The turret of a desktop arm turns on a hub and holds the two shoulder servos back to back, with their bottoms 1 mm apart and their shafts on one line, 24 mm above the turret's underside and 17 mm behind the base axis. Each case is 40.6 × 19.8 mm with its middle 10.1 mm forward of the shaft, and has lugs 26.5 mm from its bottom with holes 48.5 × 10 mm apart, each doweled to the wall by a 4.3 mm eyelet round an M3 screw; the upper arm swings past outside, 44.5 mm from the middle plane on either side. The hub below has a 7.46 mm spigot on the axis and M3 screws at (0, ±8.5) and (±7, 0) mm, each servo can twist its seat with 1.47 N·m, and 200 turrets are needed a year.

Both servos need parallel walls on a common floor, and a U folded from one 2 mm aluminium sheet gives that without brackets. The lugs lie on the outside, so the walls' outer faces stand 0.5 + 26.5 = 27 mm from the middle. That makes the turret 54 mm wide, well inside the swinging arm.

Each wall has a 41 × 20.5 mm window for the case, a notch at each end and four 4.4 mm lug holes. A stalled servo loads each end of its lugs with 1.47 / 0.0485 = 30 N, which is little for the sheet. The walls are 61 mm long and 43 mm high. Near their free tops, two 2.9 mm holes take screws for cross spacers, which stop the walls from spreading.

The hub's pilot and screw holes are drilled and reamed after folding, so bend errors don't shift the turret on its axis. Each wall also has a 3.2 mm hole low at the front. The finish is black anodising.

The model, in build123d:

```python
"""Turret. A folded U with a shoulder servo in each wall."""

from build123d import *

SHEET = 2
BEND_R = 2
CORNER_R = 4
M3_CLOSE = 3.1
M3_CLEAR = 3.4
M25_CLEAR = 2.9
TIE_HOLE_D, TIE_HOLE_EDGE = 3.2, 3.5
SERVO_MID = -10.1  # middle of the case, from the shaft
LUG_Z = 26.5
LUG_PITCH_L = 48.5
LUG_PITCH_W = 10
LUG_HOLE_D = 4.4
WINDOW_L, WINDOW_W, WINDOW_R, NOTCH_D = 41, 20.5, 1, 4  # seat of a standard servo; the rear notch passes its lead
HORN_WIDE, HORN_NARROW = 17, 14  # the two pairs of screw holes
AXIS_HOLE_D = 7.5  # reamed for the hub's spigot
SERVO_GAP = 1  # between the bottoms of a pair
WALL_OUT = SERVO_GAP / 2 + LUG_Z
WALL_IN = WALL_OUT - SHEET
TURRET_FRONT, TURRET_BACK, TURRET_H = -24, 37, 43
SHOULDER_X, SHOULDER_H = 17, 24
TURRET_SPACERS = [(x, TURRET_H - CORNER_R) for x in (TURRET_FRONT + 10, TURRET_BACK - 10)]
TURRET_HOLE = (TURRET_FRONT + TIE_HOLE_EDGE, 9)
LUG_HOLES = [(SERVO_MID + i * LUG_PITCH_L / 2, j * LUG_PITCH_W / 2) for i in (-1, 1) for j in (-1, 1)]
WIDE_PAIR = [(0, side * HORN_WIDE / 2) for side in (-1, 1)]
NARROW_PAIR = [(side * HORN_NARROW / 2, 0) for side in (-1, 1)]


def servo_seat():
    """Window, notches and lug holes for a standard servo with its shaft at the origin."""
    with BuildSketch() as seat:
        with Locations((SERVO_MID, 0)):
            RectangleRounded(WINDOW_L, WINDOW_W, WINDOW_R)
            SlotCenterToCenter(WINDOW_L + 1, NOTCH_D)
        with Locations(*LUG_HOLES):
            Circle(LUG_HOLE_D / 2)
    return seat.sketch


def horn_holes():
    """The pilot hole on the axis, the close pair of screw holes that clocks the turret on its hub, and the clearance pair."""
    with BuildSketch() as holes:
        Circle(AXIS_HOLE_D / 2)
        with Locations(*WIDE_PAIR):
            Circle(M3_CLOSE / 2)
        with Locations(*NARROW_PAIR):
            Circle(M3_CLEAR / 2)
    return holes.sketch


def bend_section():
    """A right-angle bend about the origin, in the first quadrant."""
    with BuildSketch() as section:
        Circle(BEND_R + SHEET)
        Circle(BEND_R, mode=Mode.SUBTRACT)
        Rectangle(BEND_R + SHEET, BEND_R + SHEET, align=Align.MIN, mode=Mode.INTERSECT)
    return section.sketch


length, middle, knee = TURRET_BACK - TURRET_FRONT, (TURRET_FRONT + TURRET_BACK) / 2, BEND_R + SHEET
with BuildPart() as turret:
    with BuildSketch(Plane.XZ.offset(WALL_IN)) as wall:
        with Locations((middle, (knee + TURRET_H) / 2)):
            Rectangle(length, TURRET_H - knee)
        fillet(wall.vertices().group_by(Axis.Y)[-1], CORNER_R)
        with Locations((SHOULDER_X, SHOULDER_H)):
            add(servo_seat(), mode=Mode.SUBTRACT)
        with Locations(*TURRET_SPACERS):
            Circle(M25_CLEAR / 2, mode=Mode.SUBTRACT)
        with Locations(TURRET_HOLE):
            Circle(TIE_HOLE_D / 2, mode=Mode.SUBTRACT)
    extrude(amount=SHEET)
    with BuildSketch(Plane.YZ.offset(TURRET_FRONT)):
        with Locations((BEND_R - WALL_IN, knee)):
            add(bend_section(), rotation=180)
    extrude(amount=length)
    mirror(about=Plane.XZ)
    with BuildSketch():
        with Locations((middle, 0)):
            Rectangle(length, 2 * (WALL_IN - BEND_R))
        add(horn_holes(), mode=Mode.SUBTRACT)
    extrude(amount=SHEET)

result = turret.part
```
